Four quadcopter arms, 6 mm thick, are clamped at their roots between a 3 mm base plate and this piece underneath. Measured from the midpoint of the motors, x forward, M3 screws come up through it at (71, ±15.5) and (12.5, ±15.5), and M3 screws come down to be caught in it at (70, ±7), (73.5, 0), (16, ±6) and (21.5, 0), by knurled press nuts with a 4.2 mm hole. Board screws, with heads 5.7 mm across, must stay reachable from below at x 31.5 and 51.5, y ±10. Each motor lifts 15 N at 90 mm from the centre line. It works outdoors near the ground, and 200 are needed a year.

When the motors lift, the underside of the arm joint is in tension, and this piece is the tie. With its centre 8.75 mm below the base plate's, it carries 15 × 90 / 8.75 = 154 N across each pair of arms.

It is routed from 2.5 mm glass-epoxy. At each end two legs, 11.2 wide, run from the outer screws to a hub on the centre line. Where a 4.2 nut hole crosses a rear leg, 7 × 2.5 = 17.5 mm² is left, so the pull makes about 9 MPa.

Between the hubs only a 10 mm strip remains. Its edge is 5 mm from the centre line, and a board screw's head at y 10 starts at 7.15, so a key and the head both pass. The inner corners of strip and legs are rounded by 4 mm. The screws going up have 3.2 clearance holes.

The part in FreeCAD (millimetres):

```python
"""Brace."""

import FreeCAD as App
import Part
from FreeCAD import Vector

BRACE_T = 2.5
M3_CLEAR = 3.2
NUT_SHANK_D = 4.2  # its hole's size; the knurl, 4.7 across, cuts itself into the laminate and is drawn plain
FRONT_POST = (71, 15.5)
MID_POST = (12.5, 15.5)
FRONT_ROOT, FRONT_KEY = (70, 7), (73.5, 0)
REAR_ROOT, REAR_KEY = (16, 6), (21.5, 0)
BRACE_EAR_R, BRACE_WAIST = 5.6, 10
BRACE_REAR_HUB, BRACE_BLEND = 19, 4


def both_sides(*places):
    """Each place in plan, and its mirror image if it lies off the centre line."""
    return [(x, side * y) for x, y in places for side in ((1, -1) if y else (1,))]


ROOTS = both_sides(FRONT_ROOT, FRONT_KEY, REAR_ROOT, REAR_KEY)


def ear_offsets(post, hub_x):
    """The ear's radius as a vector, outward along the ear and square to it towards +x."""
    along = Vector(post[0] - hub_x, post[1], 0).normalize() * BRACE_EAR_R
    return along, Vector(along.y, -along.x, 0)


def line(a, b):
    """A straight edge."""
    return Part.LineSegment(a, b).toShape()


def arc(a, b, c):
    """An arc from a through b to c."""
    return Part.Arc(a, b, c).toShape()


front = Vector(*FRONT_POST, 0)
front_hub = Vector(*FRONT_KEY, 0)
front_end, front_side = ear_offsets(FRONT_POST, FRONT_KEY[0])
mid = Vector(*MID_POST, 0)
mid_end, mid_side = ear_offsets(MID_POST, BRACE_REAR_HUB)

# where the ears and the waist meet
waist_y = BRACE_WAIST / 2
front_x = FRONT_POST[0] - BRACE_EAR_R
crotch_x = BRACE_REAR_HUB - BRACE_EAR_R**2 / mid_side.x
armpit_x = BRACE_REAR_HUB + (BRACE_EAR_R**2 - waist_y * mid_side.y) / mid_side.x
crotch = Vector(crotch_x, 0, 0)
rear_armpit = Vector(armpit_x, waist_y, 0)
front_armpit = Vector(front_x, waist_y, 0)
front_shoulder = Vector(front_x, FRONT_POST[1], 0)

# one half of the outline, from the crotch to the front hub
half = [
    line(crotch, mid - mid_side),
    arc(mid - mid_side, mid + mid_end, mid + mid_side),
    line(mid + mid_side, rear_armpit),
    line(rear_armpit, front_armpit),
    line(front_armpit, front_shoulder),
    arc(front_shoulder, front + front_end, front + front_side),
    line(front + front_side, front_hub + front_side),
]
other_half = [e.mirror(Vector(0, 0, 0), Vector(0, 1, 0)) for e in half]
hub_start = front_hub + front_side
nose = arc(hub_start, front_hub + Vector(BRACE_EAR_R, 0, 0), Vector(hub_start.x, -hub_start.y, 0))

outline = Part.Wire(Part.sortEdges(half + [nose] + other_half)[0])
brace = Part.Face(outline).extrude(Vector(0, 0, BRACE_T))

armpits = both_sides((armpit_x, waist_y), (front_x, waist_y))
corners = [Vector(x, y, BRACE_T / 2) for x, y in [(crotch_x, 0), *armpits]]
blends = [e for e in brace.Edges if any((e.CenterOfMass - c).Length < 1e-3 for c in corners)]
brace = brace.makeFillet(BRACE_BLEND, blends)

holes = [Part.makeCylinder(M3_CLEAR / 2, BRACE_T + 2, Vector(x, y, -1)) for x, y in both_sides(FRONT_POST, MID_POST)]
holes += [Part.makeCylinder(NUT_SHANK_D / 2, BRACE_T + 2, Vector(x, y, -1)) for x, y in ROOTS]

result = brace.cut(holes)
Part.show(result)
```
